The hand turns a bar clamp's screw by this soft cover. It sits on a hard polypropylene handle body; distances run along the handle from its front face.

- Body under the cover: a barrel 28 mm across at 11.5 mm, 29.5 mm at 54.75 mm and 27.5 mm at 98 mm, with two flats 28.5 mm apart.
- Shoulders at both ends: 33 mm across in front and 30.5 mm behind. The cover meets them flush.
- Torque: 8 N m, with bare or dusty hands.
- Largest diameter: 40 mm, so that the clamp fits its rack.
- It may not slip, turn or peel.
- Glue and dust, 5 to 40 °C.
- Needed: 10,000 a year.

A pushed-on sleeve could creep round under 8 N m, so the cover is moulded over the body as a second shot. Thermoplastic elastomer bonds to polypropylene, and spread over the barrel the torque shears that bond by less than 0.1 MPa. The flats add a mechanical key.

The outside is a barrel too: 33 mm in front, 35.5 mm in the middle and 30.5 mm behind. The belly fills the palm and gives the hand its largest radius, and both ends run flush into the shoulders, so there is no free lip to peel. The skin is 1.5 mm thick at the back and about 3 mm in the middle, thin enough to feel firm.

Each side has a shallow oval panel, 50 × 15 mm and 0.4 mm deep. The panels lie over the flats, where the skin would otherwise be thickest.

The model, in CadQuery:

```python
"""Grip."""

import cadquery as cq

SHANK_D = 14
COLLAR_D, COLLAR_L, COLLAR_R, STEP_R = 27, 7.5, 2, 1.2
GRIP_FROM, GRIP_TO, GRIP_D = 11.5, 98, (33, 35.5, 30.5)
END_RING_TO, END_RING_D = 102.5, 29.5
OVAL_L = 50
OVAL_W = 15
OVAL_R = 6.5
OVAL_DEPTH = 0.4
FACE_LEAN = 0.3  # the collar's faces are slightly coned, for draft
CORE_D, CORE_FLATS = (28, 29.5, 27.5), 28.5  # under the grip, which is a skin of 1.5 to 3


def barrel(diameters):
    """A round body over the grip's length, through its diameters at the front, the middle and the back."""
    front, middle, back = [d / 2 for d in diameters]
    return (
        cq.Workplane("XZ")
        .moveTo(front, GRIP_FROM)
        .threePointArc((middle, (GRIP_FROM + GRIP_TO) / 2), (back, GRIP_TO))
        .lineTo(0, GRIP_TO)
        .lineTo(0, GRIP_FROM)
        .close()
        .revolve(360, (0, 0, 0), (0, 1, 0))
    )


def core_barrel():
    """Two flats key the grip to it."""
    return barrel(CORE_D).intersect(cq.Workplane("XY").box(GRIP_D[1], CORE_FLATS, 2 * GRIP_TO))


def handle_ends():
    """The stepped collar and the end ring, which the grip leaves bare."""
    collar = (
        cq.Workplane("XZ")
        .polyline([(0, 0), (SHANK_D / 2 + 1, 0), (COLLAR_D / 2 - FACE_LEAN, FACE_LEAN), (COLLAR_D / 2, COLLAR_L),
                   (GRIP_D[0] / 2, COLLAR_L + FACE_LEAN), (GRIP_D[0] / 2, GRIP_FROM), (0, GRIP_FROM + 2 * FACE_LEAN)])
        .close()
        .revolve(360, (0, 0, 0), (0, 1, 0))
    )
    collar = collar.edges("%CIRCLE").filter(lambda e: abs(e.Center().z - FACE_LEAN) < 0.1).fillet(COLLAR_R)
    collar = collar.edges("%CIRCLE").filter(lambda e: abs(e.Center().z - COLLAR_L) < 1).fillet(STEP_R)
    end_ring = (
        cq.Workplane("XZ")
        .polyline([(0, GRIP_TO - 2 * FACE_LEAN), (GRIP_D[2] / 2, GRIP_TO), (END_RING_D / 2, END_RING_TO), (0, END_RING_TO)])
        .close()
        .revolve(360, (0, 0, 0), (0, 1, 0))
    )
    return collar.union(end_ring)


def grip_skin():
    """The barrel with a shallow oval panel in each side."""
    oval = (
        cq.Workplane("XY")
        .box(OVAL_W, 2 * GRIP_D[1], OVAL_L)
        .edges("|Y")
        .fillet(OVAL_R)
        .translate((0, 0, (GRIP_FROM + GRIP_TO) / 2))
    )
    return barrel(GRIP_D).cut(oval).union(barrel([d - 2 * OVAL_DEPTH for d in GRIP_D]))


result = grip_skin().cut(core_barrel()).cut(handle_ends())
```
